When a 7 kg battery pack is lowered into a drone by hand, its two narrow aluminium faces can knock and rub on the bay's rim. Something has to protect each face there. Heights are from the pack's foot: the seated pack meets the rim at 260 mm, the face's cooling slots end at 234 mm and its sheet ends at 283 mm. The face is 109 mm wide, and at least 4.5 mm stays free between it and the rim. The packs are dipped in water and splashed with pesticide. Plan for 20,000 a year.

Soft rubber is enough, since it only takes rubs and light knocks. I use EPDM, which stands water, sun and water-based sprays. Oil-based concentrates swell it, so splashes of those must be wiped off.

The rubber goes on the bay, as a strip glued inside the rim along each narrow face. A pad on the face itself would have to sit above the cooling slots, at 255 to 279 mm. The rim passes up the whole face as the pack goes down, so it would be level with such a pad only for the last 5 mm, and would meet bare sheet before that. On the rim, the rubber meets the face at every height and the slots stay open.

The strip is 100 mm long and 10 mm high, with its upper edge level with the rim. At the front it spans the face but for 4.5 mm at each end, where the pack's corners are rounded. At the rear the rim has a cut-out for a grip and then steps back. There the strip starts at the cut-out and bends round the step, which it couldn't do if it were folded over the edge. The cut-out's own edge lies 22 mm lower, where a leaning face doesn't reach it. The bay's moulding stays as it is.

At 1 mm thick the strip leaves at least 3.5 mm free at the rim, so the pack's 3 mm corner bumpers still pass and nothing drags once the pack is seated.

A flat shape like this is cut from sheet on a steel-rule die, with no mould to make. The corners have a 3 mm radius, because square ones would be the first to peel from the glue.

The part in build123d (millimetres):

```python
"""Pack wear strip, lying flat with its height along y. The origin is the middle of the glued side, which sits inside the bay's rim, 5 mm below its edge."""

import math
from functools import cache
from build123d import *

def rect(u0, u1, v0, v1, radius=0):
    return [(u, v, radius) if radius else (u, v) for u, v in ((u0, v0), (u1, v0), (u1, v1), (u0, v1))]


def centred(width, height, radius=0, about=(0, 0)):
    return rect(about[0] - width / 2, about[0] + width / 2, about[1] - height / 2, about[1] + height / 2, radius)


WEAR_STRIP = (centred(100, 10, 3), 1)  # thin enough for the pack's corner bumpers to pass


def corner_arcs(corners):
    """For each corner (u, v) or (u, v, radius): where its rounding starts, its middle, its end and its centre."""
    arcs = []
    for before, corner, after in zip([corners[-1], *corners[:-1]], corners, [*corners[1:], corners[0]]):
        p = Vector(*corner[:2])
        if len(corner) < 3 or not corner[2]:
            arcs.append((p, None, p, None))
            continue
        a, b = (Vector(*before[:2]) - p).normalized(), (Vector(*after[:2]) - p).normalized()
        half, radius, inward = math.acos(a.dot(b)) / 2, corner[2], (a + b).normalized()
        centre = p + inward * (radius / math.sin(half))
        arcs.append((p + a * (radius / math.tan(half)), centre - inward * radius, p + b * (radius / math.tan(half)), centre))
    return arcs


def outline(corners, plane=Plane.XY):
    """A closed sketch through corners (u, v) or (u, v, radius)."""
    arcs = corner_arcs(corners)
    with BuildSketch(plane) as sketch:
        with BuildLine():
            for (start, middle, end, _), following in zip(arcs, arcs[1:] + arcs[:1]):
                if middle is not None:
                    ThreePointArc(start, middle, end)
                if (following[0] - end).length > 1e-6:
                    Line(end, following[0])
        make_face()
    return sketch.sketch


@cache
def make_pack_wear_strip():
    with BuildPart() as part:
        extrude(outline(WEAR_STRIP[0]), WEAR_STRIP[1])
    return part.part


result = make_pack_wear_strip()
```
